Piston for a double-rod air cylinder, with an air brake at each end. The datum is its middle, on the axis.
- Bore 32 mm; metal must not touch it.
- Stop faces at ±11.5 mm.
- Bought rings: seal 32 x 24 x 3.25 mm, split guide ring 32 x 29 x 8 mm, split magnet 29 x 21 x 4 mm at the middle.
- Two 11.97 mm rods enter from the ends and butt at ±11.5 mm. An M8 stud joins them through the piston and clamps it with 7.5 kN. One rod carries an O-ring that needs a 12 mm bore, 4 mm outside its butt face.
- Each brake is a 16 mm plunger. It meets a 15.6 mm seal lip 4 mm beyond the stop face and must run in it for about the last 27 mm. The pocket is 17.6 mm wide and ends 33 mm beyond the stop face.
- Thrust up to 691 N; greased, dry air. 20,000 a year.

Everything is concentric, so the piston is turned from aluminium 6061-T6 bar with the plungers in one piece.

The body is 31.5 mm across, 0.25 mm clear of the bore all round, and only the guide ring and seal touch. The magnet sits in a deep groove beneath the guide ring, so the two share one length of piston and the guide ring keeps the magnet in.

Each plunger is 32 mm long: 4 mm to reach the lip, 27 mm of braking and a little for the taper. It ends 1 mm short of the pocket's floor. The tip narrows to 14 mm over 1.5 mm, so it enters the lip without catching.

Inside, 12 mm seats run the plunger's full length and line up the rods. Between them an 8.2 mm hole passes the stud. Each rod bears on 54 mm², so the clamp lays 139 MPa on the metal, about half its yield.

The model, in FreeCAD:

```python
"""Piston."""

import FreeCAD as App
import Part
from FreeCAD import Vector

bore, stroke, rod_d = 32, 125, 12
edge = 0.3
barrel_l = stroke + 39
spigot_l = 6.5
buffer_t = 1.5
buffer_face = spigot_l + buffer_t
piston_d, piston_l, piston_hole = 31.5, barrel_l - stroke - 2 * buffer_face, 8.2
boss_d, boss_l, boss_tip, boss_lead, seat_lead = 16, 32, 14, 1.5, 0.8
seal_root, seal_groove, seal_z = 24, 3.25, -7.75
band_root = 29
band_w = 8
magnet_root = 21
magnet_w = 4
piston_grooves = [(seal_root, seal_groove, seal_z), (band_root, band_w, 0), (magnet_root, magnet_w, 0)]


def turned(*corners):
    """A section of (diameter, z) corners, revolved about z."""
    points = [Vector(d / 2, 0, z) for d, z in corners]
    section = Part.Face(Part.makePolygon(points + points[:1]))
    return section.revolve(Vector(0, 0, 0), Vector(0, 0, 1), 360)


def groove(root, width, z):
    """The room of an outside groove whose middle lies at z."""
    return turned((root, z - width / 2), (2 * bore, z - width / 2), (2 * bore, z + width / 2), (root, z + width / 2))


piston_face, boss_end = piston_l / 2, piston_l / 2 + boss_l
boss_profile = [(boss_tip, boss_end), (boss_d, boss_end - boss_lead), (boss_d, piston_face),
                (piston_d - 2 * edge, piston_face), (piston_d, piston_face - edge)]
rod_seat_profile = [(rod_d + 2 * edge, boss_end), (rod_d, boss_end - seat_lead), (rod_d, piston_face), (piston_hole, piston_face)]

piston = turned(*boss_profile, (piston_d, 0), (piston_hole, 0), *reversed(rod_seat_profile))
piston = piston.fuse(piston.mirror(Vector(0, 0, 0), Vector(0, 0, 1)))
for root, width, z in piston_grooves:
    piston = piston.cut(groove(root, width, z))

result = piston
Part.show(result)
```
